A gas-loaded oil cylinder relieves a robot's shoulder by pulling on the arm, with up to 38 kN in fast moves, and the moving member inside it is wanted, 200 a year. From the closed end of its 63 bore, a spigot fills the first 3, the gland's inner face lies at 251 and its outer face at 312, with seals and guide for a 36 rod; outside, an eye with an M22 x 1.5 thread, 23 deep, of which the rod fills 22, has its centre 60 beyond its threaded face, and that centre travels from 430 to 644. Oil fills the gland's side only, and the piston carries a seal for a 58.2 groove 4.15 wide and a guide tape 5.6 wide and 2.5 thick.

The load is always a pull, so buckling doesn't matter. The weakest place is the undercut behind the end thread, 19.6 across: 38,000 N / 302 mm² = 126 MPa, which C45 bears.

I turn rod and piston from one bar. That makes more chips than a screwed-on piston, but there is no joint inside the oil to loosen or leak. The rod, 35.95 across, is ground and hard-chromed for the seals.

The piston is 62.8 across and 26 long, so that it never touches the bore. The guide tape carries it, in a groove of 58 at the closed end. The seal's groove lies beyond, toward the oil.

The whole piece is 385 long. With the eye at 430 the piston stands about 4 off the spigot, and with the eye at 644 about 4 off the gland, so neither end is struck in normal travel.

The model, in FreeCAD:

```python
"""Piston rod. Z = 0 is the piston's face toward the closed end of the bore, and Z runs toward the eye."""

import FreeCAD as App
import Part
from FreeCAD import Vector

LEAD_IN = 0.5
ROD_THREAD = (22, 1.5)
ROD_STUD = 26
UNDERCUT = 3.15
BARREL_BORE = 63
ROD_D = 36
ROD_LENGTH, PISTON_LENGTH, GUIDE_RING_Z, PISTON_SEAL_Z = 385, 26, 4, 16
ROD_SHOULDER = ROD_LENGTH - ROD_STUD

piston_d = BARREL_BORE - 0.2
rod_d = ROD_D - 0.05
stud_d = ROD_THREAD[0]

# outline: (d, z), z rising
outline = [
    (0, 0),
    # piston, with the grooves for its guide ring and seal
    (piston_d - 2 * LEAD_IN, 0),
    (piston_d, LEAD_IN),
    (piston_d, GUIDE_RING_Z),
    (58, GUIDE_RING_Z),
    (58, GUIDE_RING_Z + 6),
    (piston_d, GUIDE_RING_Z + 6),
    (piston_d, PISTON_SEAL_Z),
    (58.2, PISTON_SEAL_Z),
    (58.2, PISTON_SEAL_Z + 4.15),
    (piston_d, PISTON_SEAL_Z + 4.15),
    (piston_d, PISTON_LENGTH - LEAD_IN),
    (piston_d - 2 * LEAD_IN, PISTON_LENGTH),
    # rod
    (rod_d, PISTON_LENGTH),
    (rod_d, ROD_SHOULDER - LEAD_IN),
    (rod_d - 2 * LEAD_IN, ROD_SHOULDER),
    # undercut and threaded stud
    (19.6, ROD_SHOULDER),
    (19.6, ROD_SHOULDER + UNDERCUT),
    (stud_d, ROD_SHOULDER + UNDERCUT),
    (stud_d, ROD_LENGTH - LEAD_IN),
    (stud_d - 2 * LEAD_IN, ROD_LENGTH),
    (0, ROD_LENGTH),
]

points = [Vector(d / 2, 0, z) for d, z in outline]
section = Part.Face(Part.makePolygon(points + points[:1]))

result = section.revolve(Vector(0, 0, 0), Vector(0, 0, 1), 360)
Part.show(result)
```
